- Purpose: close the top of a single-acting lift cylinder, hold its screwed gland and let the air above the piston breathe.
- Datum: the tube's top edge, on the cylinder's axis.
- Tube: 70 outside, 56 bore, with a lead-in that opens to 57 at the edge. Steel, can be welded.
- Gland: M64 x 2 thread, 19 long, from 16 to 35 above the edge. Its 80 mm flange rests at 40. Below the thread it is 55.4 across and reaches into the tube.
- Piston seal: 57.4 across when free; it is pushed in from above and must not be cut.
- Breather plug: M5.
- Load: 44 kN upward on the gland if the piston reaches its end at relief pressure.
- Other mast parts pass 51 mm from the axis.
- 80 a year.

Apart from the breather hole, everything is round about one axis, so the collar is turned from S355 tube, 80 across to match the gland's flange and 55 high.

Its lower 15 mm slips over the cylinder tube with 0.4 mm of play and is welded there. Just above the tube's edge a 3 mm funnel narrows from 58.4 to 56.6. The free seal enters the wide end and leaves the narrow one already smaller than the tube's 57 mm mouth, so it never touches that edge.

The M64 x 2 thread is cut 26 long for the gland's 19. At 44 kN the engaged thread sees about 25 MPa in shear. Between funnel and thread lies an 11 mm plain bore of 61.8. The gland is slimmer there, so air can pass round it to the M5 breather hole. That hole sits above the funnel, where the seal is not yet squeezed and can't be shaved.

The part in OpenSCAD (millimetres):

```openscad
// Cylinder collar. Its funnel leads the piston's seal into the barrel and hides the barrel's edge from it.
//
// z = 0 is the collar's lower end; the barrel's top edge lies at z = 15.

$fn = 192;
eps = 0.01;

BARREL_OD = 70;
BORE = 56;
FUNNEL_L = 3;
// the cylinder breathes through its collar, clear of the seal's way
VENT_THREAD = 5;
VENT_Z_COLLAR = 22;
COLLAR_THREAD_END = 29;
COLLAR_OD = 80;
COLLAR_H = 55;
COLLAR_LAP = 15;
GLAND_THREAD = 64;

r = COLLAR_OD / 2;
socket = BARREL_OD / 2 + 0.2;
thread = GLAND_THREAD / 2;
core = GLAND_THREAD / 2 - 1.08;
throat = BORE / 2 + 0.3;
mouth = BORE / 2 + 1.2;

module collar() {
    difference() {
        rotate_extrude()
            polygon([
                [socket, 0],
                [r, 0],
                [r, COLLAR_H - 1],
                [r - 1, COLLAR_H],
                [thread, COLLAR_H],
                [thread, COLLAR_THREAD_END],
                [core, COLLAR_THREAD_END],
                [core, COLLAR_LAP + FUNNEL_L],
                [mouth, COLLAR_LAP + FUNNEL_L],
                [throat, COLLAR_LAP],
                [socket, COLLAR_LAP]
            ]);

        translate([0, 0, VENT_Z_COLLAR])
            rotate([90, 0, 0])
                cylinder(d = VENT_THREAD, h = r + eps);
    }
}

collar();
```
